Between each gripper jaw and the adapter on top of it go two locating sleeves. The jaw has two 8 H7 seats, 2.6 mm deep from its top face, and the adapter has matching seats 2.4 mm deep in its underside. The two faces must meet fully. An M5 finger screw passes through each sleeve into the jaw.

While no finger is fitted there are no screws, and the sleeves alone have to keep the adapter on. Purge air at 0.5 bar acts on about 920 mm² beneath it, and a rubber lip pushes too. With a finger on, they also stop the adapter from shifting under side loads of up to 840 N. Coolant can reach them through the open screw holes. Plan for 7,200 a year.

Holding without screws asks for a press fit at both ends. The lifting force is only 0.05 MPa × 920 mm² = 46 N plus the lip, so a light press is enough: the outside is 8.02 mm. An H7 seat can be as wide as 8.015 mm, so the outside may come out up to 0.009 mm larger, but no smaller. The least press, 0.005 mm, gives some 26 MPa. Over 1.6 mm of contact in the adapter and at a friction of 0.1, two sleeves then hold about 200 N.

The two seats add up to 5.0 mm. A length of 4.8 mm leaves 0.2 mm free, so jaw and adapter meet face to face and the sleeve never carries the screw's clamping force.

The bore is 5.5 mm and clears the M5 screw, which leaves a wall of 1.26 mm. Both ends have 0.3 mm chamfers, so the sleeve starts straight in either seat and can't be fitted the wrong way round.

It is turned from 420 stainless, which resists coolant and can be hardened, so it doesn't score when pressed. Centreless grinding then brings the outside to size, which suits a plain short cylinder in this number.

The part in FreeCAD (millimetres):

```python
"""Centring sleeve."""

import FreeCAD as App
import Part
from FreeCAD import Vector

CLEARANCE = {2.5: 3.4, 3: 3.4, 4: 4.5, 5: 5.5, 8: 8.4}
LEAD_IN = 0.3
FINGER_THREAD = 5
SLEEVE_D = 8
SLEEVE_L = 4.8
SLEEVE_PRESS = 0.02

sleeve = Part.makeCylinder((SLEEVE_D + SLEEVE_PRESS) / 2, SLEEVE_L)
rims = [e for e in sleeve.Edges if isinstance(e.Curve, Part.Circle)]
sleeve = sleeve.makeChamfer(LEAD_IN, rims)
sleeve = sleeve.cut(Part.makeCylinder(CLEARANCE[FINGER_THREAD] / 2, SLEEVE_L + 2, Vector(0, 0, -1)))

result = sleeve
Part.show(result)
```
